On an exoskeleton's thigh, a sliding bar sticks out of the strut's upper end and leads to the hip. We want a removable end piece that covers the bar and finishes the strut.

Measure from the strut's end face, its centreline and its inner face. The strut is 48 wide and 27 thick there. The bar is 15.9 wide and fills the depth from 5 to 17 mm. It has an M5 thread 11 mm above the end face, reached from outside.

A pin, 11 mm deep, carries the hip link. It is 48 mm above the end face at the middle leg setting, the shortest at which the piece is worn. The link's lower end is round, 6 mm in radius about that pin, and the thigh tilts 10° inward and 20° outward.

At short leg settings the link comes down into this space, so a technician must take the piece off without opening the hip. It bears no working load, only knocks. Make one shape for both legs: 400 a year.

Lifting it straight off the bar is what shapes this piece. A channel 16.1 wide runs through its whole length and is open to the inner face, so it comes away outward after one countersunk M5 screw is removed.

It is milled from 6061-T6, which is strong enough for a cover and takes the strut's paint. The channel is 17 deep, so the 10 mm of metal above it bears on the bar's outer face and takes the screw's head.

It starts 0.1 above the strut's end, so that it does not jam there, and ends 40 above it. That leaves over 3 mm to the link's round end, at any tilt. The plan continues the strut's 48 mm width and closes it with a 24 mm radius.

Both faces slope in the upper 23 mm, from 27 thick to 16.5, so there is no thick step beside the slim hip to catch clothes. The shape is symmetrical about its centreline and fits either leg.

The model, in CadQuery:

```python
"""Thigh nose.

y runs up the leg from the knee's axis, so the strut's end face lies at y = 317; x is measured from the centreline, and z outward from the inner face.
"""

import math
import cadquery as cq

THIGH = 365  # splay pin to knee axis, at the middle setting
CLEARANCE = {2: 2.4, 3: 3.4, 4: 4.5, 5: 5.5}
SUNK_HEAD = 2.24  # ISO 10642: head over thread diameter
STRUT_T, SEAM_Z = 27, 17
STRUT_HALF = 24  # seen from the side
STRUT_TOP = THIGH - 8
FACET, FACET_ANGLE, EDGE_BREAK = 3, 30, 1
NOSE_Y, NOSE_OUTER, NOSE_INNER = 334, 7.5, 3  # the strut thins towards its top
NOSE_L, NOSE_PLAY = 40, 0.1  # its top is a nose that is screwed on the slider, and is left off for the four shortest settings
HOUSING_END = STRUT_TOP - NOSE_L
SLIDER_W = 16
CHANNEL_W = SLIDER_W + 0.1
NOSE_SCREW_Y = 328


def slope(y0, z0, y1, z1, way):
    """What lies above (way +1) or below a plane that slopes along y."""
    y2, z2 = y1 + (y1 - y0) / 10, z1 + (z1 - z0) / 10
    return (
        cq.Workplane("YZ")
        .polyline([(y0, z0), (y2, z2), (y2, z0 + way * 10), (y0, z0 + way * 10)])
        .close()
        .extrude(2 * STRUT_HALF, both=True)
    )


# The strut's section, with the edge break inside and the facet outside
crown = STRUT_TOP - STRUT_HALF
flank = [
    (STRUT_HALF - EDGE_BREAK, 0),
    (STRUT_HALF, EDGE_BREAK),
    (STRUT_HALF, STRUT_T - FACET / math.tan(math.radians(FACET_ANGLE))),
    (STRUT_HALF - FACET, STRUT_T),
]
section = cq.Workplane("XZ", origin=(0, crown, 0))

straight = (
    section.polyline(flank + [(-x, z) for x, z in reversed(flank)])
    .close()
    .extrude(crown - HOUSING_END - NOSE_PLAY)
)
rounded_top = (
    section.polyline([(0, 0)] + flank + [(0, STRUT_T)])
    .close()
    .revolve(180, (0, 0, 0), (0, 1, 0))
)

# It is open to the inner face, so that the nose is lifted off the slider.
nose_channel = cq.Workplane("XY", origin=(0, HOUSING_END - 10, -1)).box(
    CHANNEL_W, NOSE_L + 20, SEAM_Z + 1, centered=(True, False, False)
)

nose = (
    straight.union(rounded_top)
    .cut(slope(NOSE_Y, 0, STRUT_TOP, NOSE_INNER, -1))
    .cut(slope(NOSE_Y, STRUT_T, STRUT_TOP, STRUT_T - NOSE_OUTER, 1))
    .cut(nose_channel)
)

# Clearance hole for an ISO 10642 screw
nose = (
    nose.faces(">Z")
    .workplane(origin=(0, NOSE_SCREW_Y, STRUT_T))
    .cskHole(CLEARANCE[5], SUNK_HEAD * 5, 90)
)

result = nose
```
